- Joins a lathe stand's column to its base.
- Datum: the column's axis. X runs front to back along the base.
- Above: the column, a 50 mm square tube, open inside, that must drain downwards.
- Below: a 50 mm square base tube with corners of 4 mm radius, drilled 10.5 mm at X = 0 and ±47.5 mm. M10 bolts with 20 mm washers use the outer two. Weld seams cross the tube's top at about X = ±71 mm and need room for their beads.
- Load: 165 N·m front to back, either way, when the stand rocks on two diagonal feet; and 50 N·m across, since the feet stand to one side.
- Number: 10,000 a year.

The moment tries to lift one end of the plate while the other end bears. With the plate 130 mm long, the bolt's lever is 65 + 47.5 = 112.5 mm, so it pulls with 1,470 N. The other end bears with as much, 40 mm from the column's face, and bends the plate there: 59 N·m on 50 × 8² / 6 = 533 mm³, or 110 MPa. Across the plate the bolts have only half the base tube's flat top as a lever, 21 mm, so 50 N·m pulls 1,190 N on each. An 8 mm plate of S235 is stiff enough to weld to and to clamp flat.

At 130 mm it also stops about 6 mm short of the seams. It is pierced and blanked in one die, which asks for rounded corners, here 5 mm, and for holes 1.5 thicknesses from the edge. The end holes have 12.25 mm. The third hole, in the middle, drains the column.

CAD program (FreeCAD, mm):

```python
"""Column flange."""

import FreeCAD as App
import Part
from FreeCAD import Vector

TUBE = 50
PLATE_T = 8
BOLT_HOLE = 10.5  # ISO 273 fine clearance for M10, which leaves 0.3 after coating
FLANGE_R = 5  # the plate's corners
COLUMN_FLANGE_L, BASE_BOLT_PITCH = 130, 95  # the flange ends 6 short of the mitres' seams, clear of their beads
BASE_BOLT_XS = (-BASE_BOLT_PITCH / 2, BASE_BOLT_PITCH / 2)
BASE_HOLE_XS = (*BASE_BOLT_XS, 0)  # the middle hole drains the column through flange and base

plate = Part.makeBox(COLUMN_FLANGE_L, TUBE, PLATE_T, Vector(-COLUMN_FLANGE_L / 2, -TUBE / 2, 0))
corners = [e for e in plate.Edges if abs(e.Vertexes[0].Z - e.Vertexes[1].Z) > PLATE_T / 2]
plate = plate.makeFillet(FLANGE_R, corners)

holes = [Part.makeCylinder(BOLT_HOLE / 2, PLATE_T + 2, Vector(x, 0, -1)) for x in BASE_HOLE_XS]
result = plate.cut(holes)
Part.show(result)
```
